Operators of a survey submersible set its weight and pitch from outside by stacking removable ballast in two keel pockets, and this part is one heavy layer of such a stack. Each pocket is 243 × 54.6 mm with 6.5 mm corner radii and 16 mm of usable depth, and two M4 screws on its long centreline, 90 mm either side of its middle, clamp the stack. One layer should change the weight in sea water by no more than 0.4 kg, the foam pocket shortens by up to 1.3 mm at 405 bar and must not be wedged apart, and ten plates are needed a year.

The step in weight sets the thickness. A 240 × 54 × 4 mm plate in 316 weighs 0.41 kg and displaces 0.05, so it counts for 0.36 kg under water. Four such layers fill the 16 mm depth exactly.

316 goes into sea water bare, so the plate has no coating that handling would chip. Between tight layers and under the screw heads it can still pit, so the pockets are rinsed with fresh water after each dive, and the stack is taken out, rinsed and dried before the vehicle is stored. It is a flat outline, cut by laser in one step.

The length leaves 3 mm in the pocket, of which the foam takes 1.3 at depth. The width leaves 0.6, enough to drop in by hand. The corners repeat the pocket's 6.5 mm radius. The screw holes are slots, 4.5 wide and 6.5 long, so the foam can carry its screws inward while the steel keeps its length.

The part in build123d (millimetres):

```python
"""Trim plate."""

from functools import cache
from build123d import *

CLEARANCE = {3: 3.4, 4: 4.5, 5: 5.5, 6: 6.6, 8: 9}
TRAY_CORNER = 6.5
TRAY_SLIDE = 1
KEEL_PLATE = (240, 54, 4)
KEEL_SCREW_X = 90


def keel_plate_outline():
    with BuildSketch() as plan:
        RectangleRounded(*KEEL_PLATE[:2], TRAY_CORNER)
        with GridLocations(2 * KEEL_SCREW_X, 0, 2, 1):
            SlotCenterToCenter(2 * TRAY_SLIDE, CLEARANCE[4], mode=Mode.SUBTRACT)
    return plan.sketch


@cache
def make_trim_plate():
    with BuildPart() as plate:
        extrude(keel_plate_outline(), KEEL_PLATE[2])
    return plate.part


result = make_trim_plate()
```
